Small part, fiddly job: fix a plastic Luer adapter under the anvil of a pinch valve, and grip the end of the glue hose on the adapter's barb. It is unscrewed by hand whenever the hose is changed.

Zero is the anvil's underside. The anvil is 4 thick, with an M5 thread right through; its nearest edge is 4 from the thread's axis. The hose, 2 outside and 1 inside with soft walls, comes down through that thread.

The adapter comes from below. From its shoulder it has 3.5 of M5 thread and then a barb 5.5 long, whose crest is 1.4 across and 7 from the shoulder.

Glue in the hose is at up to 0.45 MPa. If the tip lands on a part, 54 N push up. The glue is anaerobic and must not touch metal. 200 a year.

Since the glue stays inside hose and adapter, the sleeve can be metal: 6061-T6, turned.

A stub with an M5 thread, 4 long, fills the anvil's thickness. Below it is a body 7 across and 8 long for the fingers, just inside the anvil's edge. Its shoulder takes a hard landing: 54 N on the ring between 5 and 6.4 mm, inside the chamfer, is 4 MPa.

The bore does the gripping. It is 2.1 through the stub and down to 1.5 mm below the shoulder. The barb's crest comes to rest 1 mm below the shoulder, where it swells the hose to √(1.4² + 2² − 1²) = 2.2. The 2.1 bore squeezes that tight, and a plain hose still slides through.

From below, an M5 thread 4.7 deep takes the adapter's 3.5, so the adapter seats on its shoulder. A relief under the stub's thread lets the sleeve screw fully home.

CAD program (build123d, mm):

```python
"""Tip sleeve. Stands on its shoulder."""

import math
from build123d import *

PITCH = {3: 0.5, 4: 0.7, 5: 0.8, 6: 1}  # ISO 261 coarse threads
DRILL_POINT = 0.3  # height of a 118 degree point, in diameters
LEAD_IN = 0.5
ANVIL = (16, -38, -42)
SLEEVE_D, SLEEVE_L = 7, 8  # under the anvil; it carries the Luer adapter, and squeezes the hose on its barb
SLEEVE_RELIEF, SLEEVE_TAP = (3.8, 1.2), 4.7
FITTING_D, GRIP_PLAY = 5, 0.1  # the thread of stub and adapter; the sleeve's bore is so much over the hose, and tight on it where the barb swells it
HOSE_D = 2


def chamfered(*corners):
    """The section of a round piece from its corners: (diameter, z) or (diameter, z, chamfer)."""
    points = []
    for k, (d, z, *size) in enumerate(corners):
        if not size:
            points.append((d, z))
        for other in (corners[k - 1], corners[(k + 1) % len(corners)]) * len(size):
            share = size[0] / math.hypot((other[0] - d) / 2, other[1] - z)
            points.append((d + (other[0] - d) * share, z + (other[1] - z) * share))
    return points


def turned(section):
    revolve(Face(Wire.make_polygon([(d / 2, 0, z) for d, z in section])), Axis.Z)


STUB_L, SLEEVE_BORE, SLEEVE_CORE = ANVIL[1] - ANVIL[2], HOSE_D + GRIP_PLAY, FITTING_D - PITCH[FITTING_D]
SLEEVE_DRILL = SLEEVE_TAP + 1.5 * PITCH[FITTING_D] - SLEEVE_L
SLEEVE_SECTION = chamfered(
    (FITTING_D, -SLEEVE_L), (SLEEVE_D, -SLEEVE_L, 0.3), (SLEEVE_D, 0, 0.3), (SLEEVE_RELIEF[0], 0), SLEEVE_RELIEF, (FITTING_D, SLEEVE_RELIEF[1]), (FITTING_D, STUB_L, LEAD_IN),
    (SLEEVE_BORE, STUB_L, LEAD_IN), (SLEEVE_BORE, SLEEVE_DRILL + (SLEEVE_CORE - SLEEVE_BORE) * DRILL_POINT), (SLEEVE_CORE, SLEEVE_DRILL),
    (SLEEVE_CORE, SLEEVE_TAP - SLEEVE_L), (FITTING_D, SLEEVE_TAP - SLEEVE_L))

with BuildPart() as sleeve:
    turned(SLEEVE_SECTION)

result = sleeve.part
```
